- Guides a filter slider under a downward-looking camera. Users remove the tray without tools to load filters.
- Datum: the lens axis and the camera shelf's underside; x is the sliding direction.
- Shelf: four 4.5 mm holes at x ±148.5, y ±22 for thumb screws from above.
- Lens: 54 mm across, ends 10 mm below the shelf. It views a 220 x 180 mm gel 309 mm below its front.
- Slider: 166 x 83 x 12 mm, underside 39 mm below the shelf, lower edges chamfered 0.8 mm to clear the tray's bends. It moves 54 mm each way from centre.
- Slider's knob: 5 mm stem in the middle of its front face, 8 mm above its underside; it must stop the travel at both ends.
- Slider's detent: sprung 5 mm ball in the middle of its rear face, 7 mm above its underside, to click at x -54, 0 and 54.
- Sliding force: 12 N at most.
- 500 a year.

Track, end stops and detent all come out of one bent sheet, so their positions are set by the laser. The tray is 1 mm DC01, coated matt black against reflections near the lens.

It measures 279 x 86 x 40 mm outside. The 84 mm inner width gives the slider 0.5 mm a side. At full travel the slider ends 83 + 54 = 137 mm from centre, 1.5 mm short of the end wall.

A 113 x 6.2 mm slot in the front wall lets the stem through: 113 - 5 = 108 mm of travel, 54 each way. Three 3 mm holes in the rear wall catch the ball, which sinks only 0.5 mm into them and climbs out again.

The floor's 44 mm square window lies 30 mm below the lens front. The gel's view is 220 x 30/309 = 21 mm wide there, which leaves 11 mm a side for the lens's own aperture.

End flanges, 16 mm long, turn outward under the shelf. Their 5.4 mm holes take clinch nuts, since 1 mm sheet holds no thread.

CAD program (OpenSCAD, mm):

```openscad
// Filter tray. The origin is on the lens axis at the underside of the floor,
// 40 mm below the shelf's underside; z points up and the front is at -y.

$fn = 96;

THIN = 1;
CORNER_GAP = 0.4;
M4_CLINCH = 5.4;
TRAY_L = 279;
TRAY_W = 86;
TRAY_H = 40;
TRAY_FLANGE = 16;
FILTER_PITCH = 54;
FILTER_WINDOW = 44;
STEM_Z = 8;
STEM_D = 5;
BALL_Z = 7;
DETENT_HOLE = 3;
SIDES = [-1, 1];
eps = 0.1;

// A rectangle from the origin, with its corner there rounded.
module rounded_corner(x, y, r) {
    hull() {
        translate([r, r]) circle(r);
        translate([x - r, 0]) square([r, y]);
        translate([0, y - r]) square([x, r]);
    }
}

// The profile of a sheet that is bent at the origin, with legs along x and y.
module bend(x, y, t) {
    difference() {
        rounded_corner(x, y, 2 * t);
        translate([t, t]) rounded_corner(x, y, t);
    }
}

module channel(span, height, t) {
    for (m = [0, 1])
        mirror([m, 0])
            translate([-span / 2, 0]) bend(span / 2 + t, height, t);
}

// Four walls folded up from a floor; closed corners overlap, with a relief at their foot.
module pan(length, width, height, t) {
    rotate([90, 0, 0])
        linear_extrude(width - 4 * t, center = true) channel(length, height, t);
    rotate([90, 0, 90])
        linear_extrude(length - 4 * t, center = true) channel(width, height, t);

    side = length - 2 * t - 2 * CORNER_GAP;
    for (m = [0, 1]) {
        mirror([m, 0, 0])
            translate([length / 2 - t, -width / 2, 2 * t])
                cube([t, width, height - 2 * t]);
        mirror([0, m, 0])
            translate([-side / 2, width / 2 - t, 2 * t])
                cube([side, t, height - 2 * t]);
    }
}

// A rounded square, centred.
module rounded_square(size, r) {
    offset(r) square(size - 2 * r, center = true);
}

module slot(length, width) {
    hull()
        for (s = SIDES)
            translate([s * (length - width) / 2, 0]) circle(d = width);
}

wall = TRAY_L / 2 - THIN;

difference() {
    union() {
        difference() {
            pan(TRAY_L, TRAY_W, TRAY_H, THIN);
            // the end walls stop where the flanges bend
            for (m = [0, 1])
                mirror([m, 0, 0])
                    translate([wall - CORNER_GAP / 2, -TRAY_W / 2 - 1, TRAY_H - 2 * THIN])
                        cube([THIN + 1, TRAY_W + 2, 2 * THIN + 1]);
        }
        // end flanges
        for (m = [0, 1])
            mirror([m, 0, 0])
                rotate([90, 0, 0])
                    linear_extrude(TRAY_W, center = true)
                        translate([wall, TRAY_H])
                            mirror([0, 1]) bend(TRAY_FLANGE + THIN, TRAY_H / 2, THIN);
    }

    // filter window
    translate([0, 0, -eps])
        linear_extrude(THIN + 2 * eps) rounded_square(FILTER_WINDOW, 4);

    // stem slot
    translate([0, -TRAY_W / 2 + THIN + eps, THIN + STEM_Z])
        rotate([90, 0, 0])
            linear_extrude(THIN + 2 * eps)
                slot(2 * FILTER_PITCH + STEM_D, STEM_D + 1.2);

    // ball detents
    for (k = [-1, 0, 1])
        translate([k * FILTER_PITCH, TRAY_W / 2 + eps, THIN + BALL_Z])
            rotate([90, 0, 0]) cylinder(d = DETENT_HOLE, h = THIN + 2 * eps);

    // thumb screws
    for (s = SIDES, y = [-22, 22])
        translate([s * (TRAY_L / 2 + 9), y, TRAY_H - THIN - eps])
            cylinder(d = M4_CLINCH, h = THIN + 2 * eps);
}
```
